A robot's hollow arms have openings for a fitter's hand. Each opening needs a removable closure.

- Opening: 70 x 34 mm, with 14 mm corner radii.
- Around it: a milled flat of 107 x 63 mm with four M4 threads, 9 mm deep, on 88 x 44 mm.
- A rubber gasket, cut from 3 mm and 2.4 mm thick when tightened, lies between.
- Screws: M4 x 10, button head.
- No load but the gasket's pressure and the odd knock.
- Dust and hose water; the closed arm has to reach IP65.
- Three openings a robot, 900 pieces a year.

The flat seat lets this be a plain plate, laser-cut from 2 mm S235 and painted against the water. No bend or rib is needed, provided that the gasket is soft.

It measures 104 x 60 mm, which stays about 1.5 mm inside the milled flat all round. It overlaps the opening by 17 mm at the ends and 13 mm at the sides, so the gasket has a broad band to seal on. The corners are rounded to 8 mm, concentric with the screws.

A gasket of solid rubber won't do. At 60 Shore A it takes about 0.7 MPa to go from 3 to 2.4 mm, or 9 N/mm along the 13 mm band of each long side. Between screws 88 mm apart, half the plate (30 x 2 mm, I = 20 mm^4) would bow by 5 x 9 x 88^4 / (384 x 210,000 x 20) = 1.7 mm. That is more than the whole squeeze of 0.6 mm, so hose water could get in at the middle of the long sides. So the gasket's designer is asked for closed-cell sponge rubber, in the same outline and thickness, that takes no more than 0.05 MPa at this squeeze; the plate then bows by only 0.1 mm.

Over its 3,910 mm^2, so soft a gasket pushes back with 195 N at most, or about 50 N a screw. That is too little to keep a screw tight in a moving arm. The screws are therefore to be turned only until the gasket is 2.4 mm thick. The robot's covers are so far screwed on without thread locker, so the assembly's designer is asked for a low-strength one on these screws.

The four 4.5 mm holes lie 8 mm from the edges. Through plate and gasket, the M4 x 10 screws still engage over 10 - 2 - 2.4 = 5.6 mm. The shape is the same both ways round and on either face, so it can't be fitted wrongly.

The model, in build123d:

```python
"""Hand cover. Its gasket is soft sponge rubber: solid rubber would bow the plate."""

from collections import namedtuple
from build123d import *

def sizes(**named):
    return namedtuple("Sizes", named)(**named)


CLEARANCE = {3: 3.4, 4: 4.5, 5: 5.5, 6: 6.6, 8: 9, 10: 11, 12: 13.5, 16: 18}
HAND_HOLE, HAND_COVER = sizes(long=70, wide=34), sizes(long=104, wide=60, thick=2)


def corners(dx, dy):
    return tuple((sx * dx / 2, sy * dy / 2) for sx in (-1, 1) for sy in (-1, 1))


def outline(points, plane=Plane.XY, radius=0):
    """A polygon; a corner's third number, or else radius, rounds it."""
    with BuildSketch(plane) as sketch:
        with BuildLine():
            radii = [p[2] if len(p) > 2 else radius for p in points]
            if any(radii):
                FilletPolyline([p[:2] for p in points], radius=radii, close=True)
            else:
                Polyline([p[:2] for p in points], close=True)
        make_face()
    face = sketch.sketch.face()
    return face if face.normal_at().dot(plane.z_dir) > 0 else -face


def oblong(x0, x1, y0, y1, plane=Plane.XY, radius=0):
    return outline([(x0, y0), (x1, y0), (x1, y1), (x0, y1)], plane, radius)


def put(shape, *places, mode=Mode.ADD):
    with Locations(*places):
        add(shape, mode=mode)


def places(feature, lift=0):
    """Where each of a feature's holes lies, lift above its plane."""
    return [feature.plane.location * Pos(x, y, lift) for x, y in feature.spots]


def machine(*features):
    for feature in features:
        put(feature.tool(), *places(feature), mode=Mode.SUBTRACT)


HAND_SPOTS = corners(HAND_COVER.long - 16, HAND_COVER.wide - 16)


def hand_hole(plane):
    return oblong(-HAND_HOLE.long / 2, HAND_HOLE.long / 2, -HAND_HOLE.wide / 2, HAND_HOLE.wide / 2, plane, 14)


def hand_plate(plane=Plane.XY, grow=0):
    return oblong(-HAND_COVER.long / 2 - grow, HAND_COVER.long / 2 + grow, -HAND_COVER.wide / 2 - grow, HAND_COVER.wide / 2 + grow, plane, 8 + grow)


def holes(diameter, spots):
    with Locations(*spots):
        Circle(diameter / 2, mode=Mode.SUBTRACT)


def plate(sketch, thick, *features):
    with BuildPart() as part:
        extrude(sketch, thick, dir=(0, 0, 1))
        machine(*features)
    return part.part


def hand_flat(gasket=False):
    with BuildSketch() as sketch:
        add(hand_plate())
        if gasket:
            add(hand_hole(Plane.XY), mode=Mode.SUBTRACT)
        holes(CLEARANCE[4], HAND_SPOTS)
    return sketch.sketch


result = plate(hand_flat(), HAND_COVER.thick)
```
